Two of these upright plates, forty a year, face each other in a film bending tester and back the film up to 93 mm above their foot. Measured from the foot's middle on the bending face, a backing block stands 20 mm behind, 15 high, with M4 threads at y ±20 and ±55, z 7.5, and a 4 mm keyway at y 0 up to z 8.5; a clamp bar 150 long and 9.8 high, centred at z 27, reaches 7 mm in and its heel 8.5, and is drawn by M3 studs at y ±45, z 28.5 from knobs behind, against 5 mm springs 7.5 long when shut; its lip presses the film at z 34.9 onto a 2 x 140 rubber cord; and a 12 x 8 rubber pad at y 37.5, z 10 stands 3 mm proud. Film pushes with 30 N at the top, a stalled motor with 850 N on the pads.

The clamp has to fit into the 20 mm in front of the backing block. The groove is 8.5 deep, and the spring seats go 6 deeper to give the springs their 7.5 mm. In a 20 mm foot that leaves 5.5 mm under each spring for the knob to pull against.

Above z 50 bending is slight, so the back tapers to 8 mm at the top, 95 high. This takes off 0.11 kg, and the plate still gives less than 0.005 mm under 30 N.

The bar's groove is 10 high for a sliding fit. The cord's groove is 1.6 deep, so the lip squeezes the cord flush by a fifth. The pad is pressed into a hole 11.7 wide and 5 deep. It lies off the middle, so that with two plates face to face each pad meets plain metal.

Four M4 screws enter from the face with sunk heads, and a pin in the back finds the keyway. Milled 6061-T6 plate, black anodised, suits all these cuts.

The part in OpenSCAD (millimetres):

```openscad
// Bending plate.

$fn = 96;
eps = 0.01;

LEFT = [0, -90, 0];
RIGHT = [0, 90, 0];
CLEARANCE = [[3, 3.4], [4, 4.5], [5, 5.5]];
COUNTERBORE = [[3, 6], [4, 8], [5, 9.5]];
POINT_ANGLE = 118;
DOWEL_DEEP = 6.5;
DOWEL_PRESS = 3.98;  // reamed: 0.01 to 0.03 tight on an m6 pin
DOWEL_CORE = 3.8;
DOWEL_CORE_PAST = 1;
EDGE = 0.5;  // chamfer round the bending face
LEAD_IN = 0.3;
JAW_W = 150;
JAW_H = 95;
JAW_T = 20;
JAW_TOP_T = 8;
JAW_FOOT_H = 50;
GROOVE_Z = 27;
GROOVE_W = 10;
GROOVE_DEEP = 8.5;
// the studs pull above the groove's middle, between the bar's heel and its lip
KNOB_Y = 45;
KNOB_LIFT = 1.5;
KNOB_THREAD = 3;
KNOB_HOLES = [for (y = [-KNOB_Y, KNOB_Y]) [JAW_T, y, GROOVE_Z + KNOB_LIFT]];
BACKING_T = 15;  // height of the backing block
JAW_SCREW_Y = [20, 55];
JAW_SCREW_SUNK = 6;
JAW_SCREWS = [for (y = JAW_SCREW_Y, side = [-1, 1]) [0, side * y, BACKING_T / 2]];
JAW_DOWEL_Z = 6;
BAR_H = 9.8;
LIP_H = 6;
CORD_L = 140;
CORD_GROOVE_W = 2.5;
CORD_GROOVE_DEEP = 1.6;
CORD_Z = GROOVE_Z + (BAR_H + LIP_H) / 2;
SPRING_SEAT_D = 5.5;
SPRING_SEAT_DEEP = 6;
SPRING_SEATS = [for (p = KNOB_HOLES) [GROOVE_DEEP, p.y, p.z]];
PAD_GAP = 3;
PAD_L = 8;
PAD_SEAT_D = 11.7;
PAD_SEAT = [0, 37.5, 10];  // off the middle, so that each plate's pad meets the plain face of the other

module on(points, way) {
    for (p = points) translate(p) rotate(way) children();
}

module drilled(points, way, d, deep) {
    on(points, way)
        translate([0, 0, -deep]) cylinder(d = d, h = deep + eps);
}

function point_length(d) = d / 2 / tan(POINT_ANGLE / 2);

module blind_drilled(points, way, d, deep) {
    on(points, way)
        rotate_extrude()
            polygon([
                [0, -deep - point_length(d)],
                [d / 2, -deep],
                [d / 2, eps],
                [0, eps]
            ]);
}

module counterbored(points, way, size, through, sunk) {
    drilled(points, way, lookup(size, CLEARANCE), through + eps);
    drilled(points, way, lookup(size, COUNTERBORE), sunk);
}

// A fitted bore with its lead-in.
module seat(points, way, d, deep) {
    on(points, way)
        rotate_extrude()
            polygon([
                [0, -deep],
                [d / 2, -deep],
                [d / 2, -LEAD_IN],
                [d / 2 + LEAD_IN + eps, eps],
                [0, eps]
            ]);
}

module blind_reamed(points, way, d, deep) {
    seat(points, way, d, deep);
    blind_drilled(points, way, DOWEL_CORE, deep + DOWEL_CORE_PAST);
}

module block(x0, x1, width, z0, z1) {
    translate([x0, -width / 2, z0]) cube([x1 - x0, width, z1 - z0]);
}

module blank() {
    hull() {
        block(0, EDGE, JAW_W - 2 * EDGE, EDGE, JAW_H - EDGE);
        rotate([90, 0, 0])
            linear_extrude(JAW_W, center = true)
                polygon([
                    [EDGE, 0],
                    [JAW_T, 0],
                    [JAW_T, JAW_FOOT_H],  // the taper of its back
                    [JAW_TOP_T, JAW_H],
                    [EDGE, JAW_H]
                ]);
    }
}

module cord_groove() {
    rotate([90, 0, 90])
        translate([0, CORD_Z, -eps])
            linear_extrude(CORD_GROOVE_DEEP + eps)
                hull()
                    for (side = [-1, 1])
                        translate([side * CORD_L / 2, 0]) circle(d = CORD_GROOVE_W);
}

difference() {
    blank();
    block(-eps, GROOVE_DEEP, JAW_W + 2 * eps, GROOVE_Z - GROOVE_W / 2, GROOVE_Z + GROOVE_W / 2);
    cord_groove();
    drilled(KNOB_HOLES, RIGHT, lookup(KNOB_THREAD, CLEARANCE), JAW_T);
    drilled(SPRING_SEATS, LEFT, SPRING_SEAT_D, SPRING_SEAT_DEEP);
    seat([PAD_SEAT], LEFT, PAD_SEAT_D, PAD_L - PAD_GAP);
    counterbored(JAW_SCREWS, LEFT, 4, JAW_T, JAW_SCREW_SUNK);
    blind_reamed([[JAW_T, 0, JAW_DOWEL_Z]], RIGHT, DOWEL_PRESS, DOWEL_DEEP);
}
```
